- Motor drive board at the rear of a robot joint. It also reads two encoder rings and passes power on to the next joint.
- Datum: the joint's axis; angles seen from the top, which faces away from the motor.
- Three M2.5 standoffs, 5 mm across flats, at 26.5 mm radius: 60°, 180° and 300°.
- Under the board turn encoder rings 29 and 44 mm across, 1.3 and 1.5 mm below it.
- A 4 mm harness runs along the axis, in a clip with a 14.7 mm spigot.
- Leads come up from below with their plugs already on: the motor's, 3 mm thick, at 90° and 26.5 mm radius, and the brake's, 1.2 mm, at 262° and 29.5 mm.
- On top: two five-pole harness sockets (2 x 15 A and 3 x 2 A), a three-pole motor socket for 15 A and a small brake socket.
- A smaller joint uses the same outline, and there the board must pass a 65 mm bore.
- 600 a year.

One outline for two joint sizes means the smaller sets the limit: 62 mm across passes the 65 mm bore with 1.5 mm all round. The board is 1.6 mm FR4.

The middle is open by 15 mm for the harness, and the clip's spigot fits in it with 0.15 mm a side. Three 2.7 mm holes match the standoffs.

Leads that already carry plugs cannot be threaded through small holes. I cut notches open to the rim instead, 4 mm wide for the motor and 2.2 mm for the brake, and the leads are laid in from the side.

The harness sockets stand at 27° either side of the x axis, 25 mm out. Each has two 1.8 mm holes for the power pins and three 0.7 mm holes for signals. The motor socket has three 1.6 mm holes at 3.1 mm pitch. The innermost of its pins comes out above the larger encoder ring, so it is trimmed to 0.8 mm, which leaves 0.7 mm of air.

The part in FreeCAD (millimetres):

```python
"""Arm drive board."""

import math
import FreeCAD as App
import Part
from FreeCAD import Vector

POST_ANGLES = (60, 180, 300)
MOTOR_LEAD_ANGLE = 90
BRIDGE_ANGLE = 120
BRAKE_LEAD_ANGLE = 262
POLES = ((-5.4, 1.8), (5.4, 1.8), (0, 0.7), (2, 0.7), (-2, 0.7))  # place and hole
PLUG_ANGLES = {"in": 27, "out": -27}
BOARD_T = 1.6
MOTOR_PINS = (21, 10.5, 3.1, 1.6)  # out along the bridge, beside it, pitch and holes; pins over the code rings are trimmed to 0.8
BRAKE_LEAD = 1.2

board_d = 62
board_hole = 15
post = 2.5
post_r = 26.5
plug_r = 25
lead_d = post + 0.5
brake_lead_r = board_d / 2 - 1.5

Z = Vector(0, 0, 1)


def polar(radius, *angles):
    return [(radius * math.cos(math.radians(a)), radius * math.sin(math.radians(a))) for a in angles]


def holes(spots, d, angle=0):
    """Holes along Z through the board, their spots turned about its centre."""
    return [Part.makeCylinder(d / 2, BOARD_T, Vector(x, y, 0)).rotated(Vector(), Z, angle) for x, y in spots]


def lead_notch(angle, radius, width):
    """Open to the edge of a disc, so that a lead is laid in with its plug on."""
    w = width / 2
    a, b = Vector(radius, w, 0), Vector(radius, -w, 0)
    c, d = Vector(radius + 20, -w, 0), Vector(radius + 20, w, 0)
    wire = Part.Wire([
        Part.Arc(a, Vector(radius - w, 0, 0), b).toShape(),
        Part.LineSegment(b, c).toShape(),
        Part.LineSegment(c, d).toShape(),
        Part.LineSegment(d, a).toShape(),
    ])
    return Part.Face(wire).extrude(Vector(0, 0, BOARD_T)).rotated(Vector(), Z, angle)


# The leads of motor and brake come up through them, to their sockets on top: angle, radius and width.
board_notches = ((MOTOR_LEAD_ANGLE, post_r, lead_d + 1), (BRAKE_LEAD_ANGLE, brake_lead_r, BRAKE_LEAD + 1))

board = Part.makeCylinder(board_d / 2, BOARD_T)
cuts = holes([(0, 0)], board_hole)
cuts += holes(polar(post_r, *POST_ANGLES), post + 0.2)
for angle in PLUG_ANGLES.values():
    for along, drill in POLES:
        cuts += holes([(plug_r, along)], drill, angle)
out, beside, pitch, drill = MOTOR_PINS
cuts += holes([(out + k * pitch, beside) for k in (-1, 0, 1)], drill, BRIDGE_ANGLE)
for notch in board_notches:
    cuts.append(lead_notch(*notch))

result = board.cut(cuts).removeSplitter()
Part.show(result)
```
